- Closes an opening in a robot's wrist and brings out its motor leads and the gripper's supply.
- Datum: the opening's centre; x along the forearm, y across.
- Opening: 34 × 92. Round it, M4 threads at x = ±21, y = ±52, and a flat pad with a gasket.
- Harness clamp: sits on this part, with M4 screws into the wrist at x = 42, y = ±25; sleeve Ø30.
- To be carried: a split grommet for two leads (hole Ø24, rim Ø29.6); a snap-in socket (hole Ø20, flange Ø30, body Ø20); two air elbows (M10 × 1, shoulder Ø14).
- Loads: cable and hose pulls of about 100 N.
- IP65; hosed daily.
- 300 a year.

All the fittings are bought, so the part is a flat panel with the right holes: laser-cut mild steel, tapped and painted.

The air elbows screw into the sheet itself. At 4 mm it gives them four turns of M10 × 1, and no nuts are needed inside the wrist. It also stays flat on the gasket between screws 104 mm apart.

The panel is 54 × 116 mm. The grommet sits in the middle, with the socket 30 mm to one side, where their rims just clear each other. The air ports are 32 mm to the other side and 18 mm apart, which leaves 4 mm between the elbows' shoulders.

A tab, 64 mm wide, reaches out 24 mm under the harness clamp. The clamp's screws pass through it into the casting, so a pull on the leads does not load the thin sheet.

CAD program (FreeCAD, mm):

```python
"""Wrist plate."""

import FreeCAD as App
import Part
from FreeCAD import Vector

CLEAR = {4: 4.5}
PANEL = 4                               # sheet that is tapped M10 x 1
WRIST_PLATE = (54, 116)
WRIST_SLEEVE = 30


def corners(a, b):
    return [(i * a / 2, j * b / 2) for i in (-1, 1) for j in (-1, 1)]


def saddle_places(d, u, v):
    return [(u, v - d / 2 - 10), (u, v + d / 2 + 10)]


PLATE_SCREWS = corners(WRIST_PLATE[0] - 12, WRIST_PLATE[1] - 12)
PLATE_CLAMP = (42, 0)


def plate_outline():
    """The wrist's connector plate, with a tab for the harness clamp."""
    a, b = WRIST_PLATE[0] / 2, WRIST_PLATE[1] / 2
    return [(-a, -b, 3), (a, -b, 3), (a, -32, 2), (a + 24, -32, 3), (a + 24, 32, 3), (a, 32, 2), (a, b, 3), (-a, b, 3)]


def pierced(shape, d, points):
    return shape.cut([Part.makeCylinder(d / 2, PANEL + 2, Vector(u, v, -1)) for u, v in points])


AIR_THREAD = (10, 1)
USER_SOCKET, AIR_PORTS = (0, 30), [(-9, -32), (9, -32)]     # on the wrist's plate
GROMMET = 24

outline = plate_outline()
points = [Vector(u, v, 0) for u, v, _ in outline]
wrist = Part.Face(Part.makePolygon(points + points[:1])).extrude(Vector(0, 0, PANEL))

# The third number of each point rounds that corner
for radius in (2, 3):
    middles = [Vector(u, v, PANEL / 2) for u, v, r in outline if r == radius]
    edges = [e for e in wrist.Edges if any(e.CenterOfMass.distanceToPoint(m) < 0.001 for m in middles)]
    wrist = wrist.makeFillet(radius, edges)

wrist = pierced(wrist, CLEAR[4], PLATE_SCREWS + saddle_places(WRIST_SLEEVE, *PLATE_CLAMP))
wrist = pierced(wrist, 20, [USER_SOCKET])
wrist = pierced(wrist, GROMMET, [(0, 0)])
wrist = pierced(wrist, AIR_THREAD[0], AIR_PORTS)

result = wrist
Part.show(result)
```
